The tyre of a small indoor robot car has two jobs: it grips the table, and it takes the drive from a bare motor shaft that presses on its top.

- Wheel rim: 32.6 mm in diameter, with lugs 34.4 mm across on both sides, 4.4 mm apart.
- Wheel axis: nominally 18.5 mm above the floor, free to rise and fall 0.85 mm.
- Motor shaft: polished steel, 2 mm in diameter, parallel to the wheel's axis and 19.35 mm above it. It covers the tread from the inner edge to 1.7 mm past the middle.
- Contact force 1.45 N. The shaft must carry at least 15 mN m to the wheel without slipping, and never touch the lugs.
- It is put on by hand and stays on without glue.
- Two per car; 20,000 a year.

Grip on a thin steel shaft asks for a soft, clean rubber. I choose silicone of 40 Shore A, pressed in a mould. With a friction of 0.8 it carries 0.8 × 1.45 × 18.5 = 21 mN m; that friction is to be tested with dust on the tread.

The ring is 37 mm outside and 4.4 mm wide, which fills the space between the lugs. Its bore is 31.9 mm, 0.7 mm under the rim, so it holds by its own stretch and grows to about 37.5 mm outside.

The tread then stands about 1.5 mm above the lugs. The shaft sinks in some 0.25 mm in use. With the wheel at the top of its travel, 0.3 mm still remains between shaft and lugs.

The outer edges are rounded to 1 mm. The flat tread between them is 2.4 mm wide and lies wholly under the shaft.

The model, in CadQuery:

```python
"""Tyre."""

import cadquery as cq

TYRE_D, TYRE_W, TYRE_EDGE_R = 37, 4.4, 1  # silicone of 40 Shore A
TYRE_STRETCH = 0.7  # its bore is smaller than the rim by this; it is drawn unstretched, and grows to 37.5 on the rim
RIM_D = 32.6

bore = RIM_D - TYRE_STRETCH
tyre = (
    cq.Workplane("XY")
    .cylinder(TYRE_W, TYRE_D / 2)
    .edges("%CIRCLE")
    .fillet(TYRE_EDGE_R)
    .faces(">Z")
    .workplane()
    .hole(bore)
)

result = tyre
```
